Five moving carriages in a machine report their home position by interrupting a slotted light barrier. One small part should suit them all.

- Each carriage offers two M3 threads, 7 mm apart. On four carriages they lie 6.3 mm in from the edge next to the barrier.
- The middle of the barrier's slot lies 8 mm from the line of the threads. The slot is 5 mm wide, with its floor 3 mm and its top 10 mm above the barrier's foot.
- On four carriages the mounting face looks away from the barrier, 18 mm from its foot.
- On the fifth it looks towards the barrier, 20 mm from its foot at home.
- The part dips at least 4 mm into the slot and never touches it.
- Xylene vapour; 1,000 pieces a year.

An angle of 1 mm stainless 304 does this with one bend: two 3.4 mm holes in the foot, and a plain leg that blocks the light. It is cut by laser and folded; a thousand a year does not call for a press tool.

The leg's middle lies 8 mm from the holes, so it runs in the centre of the slot with 2 mm at each side. On the four carriages where it passes an edge, its inner face clears that edge by 1.2 mm, which leaves room for the 1 mm bend radius.

The leg is 14.5 mm long over the foot. On four carriages its tip ends 4.5 mm above the barrier's foot: 5.5 mm in the slot and 1.5 mm off the floor. On the fifth the foot is turned over, and the tip stops 5.5 mm away, 4.5 mm in.

Its 14 mm width carries both screws.

The model, in build123d:

```python
"""Flag."""

from functools import cache
from typing import NamedTuple
from build123d import *

RIGHT = (1, 0, 0)
REAR = (0, 1, 0)
FRONT = (0, -1, 0)
UP = (0, 0, 1)
CUT = Mode.SUBTRACT


class Run(NamedTuple):
    """From one coordinate to another."""

    lo: float
    hi: float
    mid = property(lambda self: (self.lo + self.hi) / 2)
    size = property(lambda self: self.hi - self.lo)

    def inset(self, by):
        return Run(self.lo + by, self.hi - by)


def about(mid, size):
    return Run(mid - size / 2, mid + size / 2)


class Span:
    """The room that a piece takes in the machine. Its lowest corner is the piece's origin; it gives the piece's sketch planes."""

    def __init__(self, x, y, z):
        self.x, self.y, self.z = Run(*x), Run(*y), Run(*z)
        self.corner = Vector(self.x.lo, self.y.lo, self.z.lo)
        self.place = Location(self.corner)

    def plane(self, origin, x_dir, z_dir):
        return Plane(Vector(origin) - self.corner, x_dir, z_dir)

    def own(self, *points):
        return [Vector(point) - self.corner for point in points]

    def plan(self, z=None):
        return self.plane((0, 0, self.z.lo if z is None else z), RIGHT, UP)

    def front(self, y=None):
        return self.plane((0, self.y.hi if y is None else y, 0), RIGHT, FRONT)

    def side(self, x=None):
        return self.plane((self.x.lo if x is None else x, 0, 0), REAR, RIGHT)


SKIN = 1.5  # default thickness in bent(); the flag does not use it
THIN = 1  # the flag's sheet, bent at an inside radius of one thickness
FLAG_WIDE, FLAG_HOLES, FLAG_OUT, FLAG_BACK, FLAG_DROP = 14, 7, 8, 4.5, 14.5
CLEARANCE = {2: 2.4, 3: 3.4, 4: 4.5, 5: 5.5}
OWN = Span((0, 0), (0, 0), (0, 0))  # for a piece that is drawn about its own origin
BELOW = (Align.CENTER, Align.CENTER, Align.MAX)


def outline(*corners, mode=Mode.ADD):
    """A polygon; a third number rounds that corner."""
    with BuildSketch(mode=Mode.PRIVATE) as shape:
        Polygon(*[corner[:2] for corner in corners], align=None)
        for u, v, r in (corner for corner in corners if len(corner) == 3):
            fillet(shape.vertices().sort_by_distance((u, v, 0))[0], r)
    add(shape.sketch, mode=mode)


def bent(span, along, run, points, t=SKIN, r=None):
    """A strip of sheet with square bends. The points lie on one face, and the metal is inside the first bend."""
    run, r = Run(*run), r or t
    plane = {"x": span.side(run.lo), "y": span.front(run.hi), "z": span.plan(run.lo)}[along]
    near = [Vector(point) for point in points]
    legs = [(b - a).normalized() for a, b in zip(near, near[1:])]
    turns = [round(a.cross(b).Z) for a, b in zip(legs, legs[1:])]
    sides = [Vector(-leg.Y, leg.X) * t * turns[0] for leg in legs]
    far = [p + shift for p, shift in zip(near, [sides[0], *(a + b for a, b in zip(sides, sides[1:])), sides[-1]])]

    def face(corners, outer):
        radii = [(), *[(r + t if turn == outer else r,) for turn in turns], ()]
        return [(p.X, p.Y, *radius) for p, radius in zip(corners, radii)]

    with BuildSketch(plane) as section:
        outline(*face(near, turns[0]), *reversed(face(far, -turns[0])))
    extrude(section.sketch, run.size)


def mouths(span, points, way, down=0):
    return Locations(*[Plane(Vector(point) - span.corner - Vector(way) * down, z_dir=way).location for point in points])


def drill(span, points, way, d, deep):
    """Holes that are entered from the side `way`."""
    with mouths(span, points, way):
        Cylinder(d / 2, deep, align=BELOW, mode=CUT)


@cache
def make_flag():
    out = FLAG_OUT + THIN / 2
    with BuildPart() as flag:
        bent(OWN, "x", about(0, FLAG_WIDE), [(-FLAG_BACK, THIN), (out, THIN), (out, THIN - FLAG_DROP)], THIN)
        drill(OWN, [(x, 0, THIN) for x in about(0, FLAG_HOLES)], UP, CLEARANCE[3], THIN)
    return flag.part


result = make_flag()
```
